This is the collimator tube of a pyrheliometer. Datum: midway between its two rests, plus toward the sun.

- Rests: 6 mm wide at +30 and -30, flanks sloping 22 degrees, made for a 42 mm cylinder. They must also locate it lengthways.
- Clamp at 0: 36.05 mm opening, 12 mm wide, from above.
- Window ring, 54 mm, meets it at +46.5: 19.95 mm pilot 6 mm long with O-ring, three M3 on 38 mm from 30 degrees, sight hole 22.5 mm above the axis.
- Four baffles behind the pilot, each 18.9 mm across and 19 mm long, with 0.2 mm of float.
- Detector body, 56 mm, meets it at -52: 31.95 mm spigot 11 mm long with O-ring, four M3 20 mm to each side and 7 mm up and down, 3 mm dowel 21 mm below.

The light narrows from 9 mm at +56 to 5.2 mm at -52. The user needs a visible aiming mark. Outdoors; 300 a year.

Optics, rests and sight must agree on one axis, so I turn the tube from 6061 bar and cut lands and pinhole in one holding. It is anodised.

The ends match their neighbours at 54 and 56 mm. The waist is 36 mm for the clamp, leaving 8.5 mm of wall round the baffles.

The cones beside the waist cannot sit in a V, so two 42 mm cylindrical lands, about 7.6 mm wide, are milled underneath. They span 30 degrees each side of the bottom, which covers the contact at 22. Their outer shoulders stand 0.25 mm beyond the rests and locate the tube lengthways.

Inside, a 19 mm bore holds the baffles against a web with a 12 mm hole, wide of the light. A 20 mm bore in front and a 32 mm bore behind take the pilots, each with a 30 degree lead-in for its O-ring.

For aiming, sunlight passes a 2 mm pinhole in the front flange and falls on a 1 mm dot 92.5 mm behind the front face.

The part in CadQuery (millimetres):

```python
"""Front tube. The collimator. It lies on two equal cylindrical lands, whose shoulders straddle the rests.

When it points at the sun, the spot from the pinhole in its front flange falls on the dot in the step behind the flat."""

import math
import cadquery as cq

PITCH = {2: 0.4, 2.5: 0.45, 3: 0.5, 4: 0.7, 5: 0.8, 6: 1, 10: 1.5, 12: 1, 20: 1.5}
THREAD_DEPTH = {2: 4.5, 2.5: 7, 3: 8, 4: 10, 5: 10}
SEAL_LEAD, SEAL_LEAD_ANGLE = 1.5, 30  # lead-in of a small bore; its mouth is 0.7 or more wider than the O-ring that enters it
DOWEL = 3
DOWEL_DEPTH = 4.5
DRAFT = 1


def polar(radius, angle):
    return radius * math.cos(math.radians(angle)), radius * math.sin(math.radians(angle))


def ring(diameter, count, start=0):
    return [polar(diameter / 2, start + k * 360 / count) for k in range(count)]


def corners(x, y, middle=(0, 0)):
    return [(middle[0] + i * x, middle[1] + j * y) for i, j in ((1, 1), (-1, 1), (-1, -1), (1, -1))]


REST_Y = 30
REST_T = 6
WAIST_D = 36
WAIST_HALF = 17
NECK_D = 54
NECK_AT = 43
TUBE_END = 46.5
TUBE_JOINT = -52
TAIL_D = 56
TAIL_AT = -46
SEAM, TUBE_BLEND_R = 0.3, 15
SIGHT_AT = 22.5
SIGHT_FLAT = 21
SIGHT_D = 2
TARGET_D = 1
LAND_D, LAND_WIDTH, LAND_HALF, LAND_PLAY = 42, 8, 30, 0.25  # under the tube, where it lies on the rests
BAFFLES = 4
BAFFLE_BORE = 19
BAFFLE_LENGTH = 19
BAFFLE_FLOAT = 0.2
TAIL_SPIGOT_D = 32
TAIL_SCREWS = corners(20, 7)
TAIL_DOWEL = (0, -21)
TUBE_BORE = 20
TUBE_BORE_DEPTH = 7
TUBE_SEAT_DEPTH = 12
TUBE_WEB_HOLE = 12
FRONT_PILOT = 6
FRONT_SCREWS = ring(38, 3, 30)
LAND_TO = REST_Y + REST_T / 2 + LAND_PLAY
BAFFLE_FLOOR = TUBE_END - FRONT_PILOT - BAFFLE_FLOAT - BAFFLES * BAFFLE_LENGTH


def hole(z, inward, points, d, depth):
    """Cutters for holes that enter at z; inward is 1 or -1 along z."""
    return cq.Workplane("XY", origin=(0, 0, z)).pushPoints(points).circle(d / 2).extrude(inward * depth)


def tapped(z, inward, points, d, depth=None):
    depth = depth or THREAD_DEPTH[d]
    return hole(z, inward, points, d, depth).union(hole(z, inward, points, d - PITCH[d], depth + 1.6 * PITCH[d]))


def reamed(z, inward, points, d, depth):
    return hole(z, inward, points, d, depth).union(hole(z, inward, points, d - 0.2, depth + 0.6))


def lean(height, angle=DRAFT):
    return height * math.tan(math.radians(angle))


def seal_lead(bore, z, inward):
    """The corners of an O-ring's lead-in, from the mouth at z into the bore; inward is 1 or -1 along z."""
    return [(bore + 2 * lean(SEAL_LEAD, SEAL_LEAD_ANGLE), z), (bore, z + inward * SEAL_LEAD)]


TUBE_BENDS = [(TAIL_D, TAIL_AT), (WAIST_D, -WAIST_HALF), (WAIST_D, WAIST_HALF), (NECK_D, NECK_AT)]
LAND_ENDS = [polar(LAND_D / 2, -90 + side * LAND_HALF) for side in (-1, 1)]
LAND_SLOPES = [polar(side * LAND_D / 2, side * LAND_HALF) for side in (-1, 1)]
LAND_RUN_OUTS = [(x + dx, y + dy) for (x, y), (dx, dy) in zip(LAND_ENDS, LAND_SLOPES)]

web, seat = TUBE_JOINT + TUBE_SEAT_DEPTH, TUBE_END - TUBE_BORE_DEPTH

# Half the section, from (diameter, z) corners
steps = [
    (TAIL_D - 2 * SEAM, TUBE_JOINT),
    (TAIL_D, TUBE_JOINT + SEAM),
    *TUBE_BENDS,
    (NECK_D, TUBE_END),
    *seal_lead(TUBE_BORE, TUBE_END, -1),
    (TUBE_BORE, seat),
    (BAFFLE_BORE, seat),
    (BAFFLE_BORE, BAFFLE_FLOOR),
    (TUBE_WEB_HOLE, BAFFLE_FLOOR),
    (TUBE_WEB_HOLE, web),
    (TAIL_SPIGOT_D, web),
    *seal_lead(TAIL_SPIGOT_D, TUBE_JOINT, 1)[::-1],
]
outline = [(d / 2, z) for d, z in steps]
bends = cq.selectors.BoxSelector((WAIST_D / 2 - 1, TAIL_AT - 1, -1), (TAIL_D / 2 + 1, NECK_AT + 1, 1))
section = cq.Sketch().polygon([*outline, outline[0]]).vertices(bends).fillet(TUBE_BLEND_R).reset()
tube = cq.Workplane("XZ").placeSketch(section).revolve(360, (0, 0, 0), (0, 1, 0))

# Lands
relief = (
    cq.Workplane("XY", origin=(0, 0, -LAND_TO))
    .moveTo(*LAND_ENDS[0])
    .threePointArc((0, -LAND_D / 2), LAND_ENDS[1])
    .lineTo(*LAND_RUN_OUTS[1])
    .lineTo(LAND_RUN_OUTS[1][0], -TAIL_D)
    .lineTo(LAND_RUN_OUTS[0][0], -TAIL_D)
    .lineTo(*LAND_RUN_OUTS[0])
    .close()
    .extrude(LAND_WIDTH)
)
tube = tube.cut(relief).cut(relief.translate((0, 0, 2 * LAND_TO - LAND_WIDTH)))

# Sight
flat = cq.Workplane("XY", origin=(0, SIGHT_FLAT, TAIL_AT)).box(TAIL_D, TAIL_D, -TAIL_AT, centered=(True, False, False))
tube = (
    tube.cut(flat)
    .cut(hole(TUBE_END, -1, [(0, SIGHT_AT)], SIGHT_D, TUBE_END))
    .cut(hole(TAIL_AT, -1, [(0, SIGHT_AT)], TARGET_D, TAIL_AT - TUBE_JOINT))
)

# Screws and dowel
tube = (
    tube.cut(tapped(TUBE_END, -1, FRONT_SCREWS, 3))
    .cut(tapped(TUBE_JOINT, 1, TAIL_SCREWS, 3))
    .cut(reamed(TUBE_JOINT, 1, [TAIL_DOWEL], DOWEL, DOWEL_DEPTH))
)

result = tube
```
